- One gear for four successive stages of a small toy gearbox: a 30-tooth wheel takes the drive in, a 9-tooth pinion passes it on.
- It turns on a fixed steel shaft of 1.5 mm.
- All teeth are module 0.5 and 20 degrees; wheels have a profile shift of −0.5. Centres are 9.75 mm, and 9.5 mm to the motor's 8-tooth pinion.
- Datum: the wheel's outer face. The next wheel lies at 3 to 5 mm; behind the last gear it lies at 2.6 to 5.6 mm.
- Fixed bosses or a like gear leave 6 mm or a little more along the shaft.
- Beside the first gear, another wheel of 15.5 mm diameter turns at 10.4 mm centres, its face at 6 mm.
- The highest tooth force is 1.9 N, at the last pinion; the highest speed about 3,700 rpm. No oil.
- Four per toy, 200,000 a year.

Using one gear in four places means that the child can't mix them up, and one tool makes all 200,000. Acetal runs dry on steel. The bore is 1.6 mm, which leaves 0.1 mm of play.

The wheel is 2 mm wide. The pinion is 3.2 mm wide, from 2 to 5.2 mm, so it covers the next wheel at 3 to 5 mm and still meets the last one over 2.6 mm. With 9 teeth it needs a shift of +0.5 against undercut, and 1.0 mm of wall is left between bore and tooth root.

The pinion ends in a plain hub of 3.5 mm diameter and 0.6 mm length, which brings the gear to 5.8 mm. The hub takes the thrust. It also keeps the first gear's teeth 0.8 mm from the wheel beside it. Without it they could touch, because that wheel's rim comes within 2.7 mm of the shaft's centre and the pinion's tips reach 2.9 mm.

The model, in CadQuery:

```python
"""Compound gear."""

from math import acos, cos, degrees, pi, radians, sin, tan
import cadquery as cq


def way(angle, length=1.0):
    """A step of that length at that angle in a sketch."""
    return (length * cos(radians(angle)), length * sin(radians(angle)))


SLIGHT = 0.6  # draft of bosses, wells and pockets
FINE, FINE_PLAY, SHIFT = 0.5, 0.06, 0.5
PINION_ADDENDUM, PINION_DEDENDUM = 0.8, 1.35
PINION_Z = 9
WHEEL_Z = 30
WHEEL_T, PINION_L, GEAR_HUB_D, GEAR_HUB_L = 2, 3.2, 3.5, 0.6
GEAR_L = WHEEL_T + PINION_L + GEAR_HUB_L
SHAFT_D = 1.5
SHAFT_PLAY = 0.1
BORE_LEAD = 0.1


def gear_profile(z, module, teeth, play, shift=0.0, addendum=1.0, dedendum=1.25):
    """Involute teeth of 20 degrees, the first along +x, each thinned by play."""
    pressure, pitch = radians(20), module * teeth / 2
    base, tip, root = pitch * cos(pressure), pitch + module * (addendum + shift), pitch - module * (dedendum - shift)
    middle_r = (base + tip) / 2

    def involute(a):
        return tan(a) - a

    def half(r):
        return degrees(
            (pi / 2 + 2 * shift * tan(pressure) - play / module) / teeth
            + involute(pressure)
            - involute(acos(min(base / r, 1)))
        )

    profile = cq.Workplane("XY", origin=(0, 0, z))
    for k in range(teeth):
        middle = k * 360 / teeth
        foot = way(middle - half(base), root)
        profile = profile.lineTo(*foot) if k else profile.moveTo(*foot)
        profile = (
            profile.lineTo(*way(middle - half(base), base))
            .threePointArc(way(middle - half(middle_r), middle_r), way(middle - half(tip), tip))
            .lineTo(*way(middle + half(tip), tip))
            .threePointArc(way(middle + half(middle_r), middle_r), way(middle + half(base), base))
            .lineTo(*way(middle + half(base), root))
        )
    return profile.close()


wheel = gear_profile(0, FINE, WHEEL_Z, FINE_PLAY, -SHIFT).extrude(WHEEL_T)
pinion = gear_profile(
    WHEEL_T, FINE, PINION_Z, FINE_PLAY, SHIFT, PINION_ADDENDUM, PINION_DEDENDUM
).extrude(PINION_L)

# takes the thrust, and keeps the first pinion's teeth off the third wheel
hub = (
    cq.Workplane("XY", origin=(0, 0, WHEEL_T + PINION_L))
    .circle(GEAR_HUB_D / 2 + GEAR_HUB_L * tan(radians(SLIGHT)))
    .extrude(GEAR_HUB_L, taper=SLIGHT)
)

result = (
    wheel.union(pinion)
    .union(hub)
    .faces(">Z")
    .workplane(origin=(0, 0, GEAR_L))
    .cskHole(SHAFT_D + SHAFT_PLAY, SHAFT_D + SHAFT_PLAY + 2 * BORE_LEAD, 90)
)
```
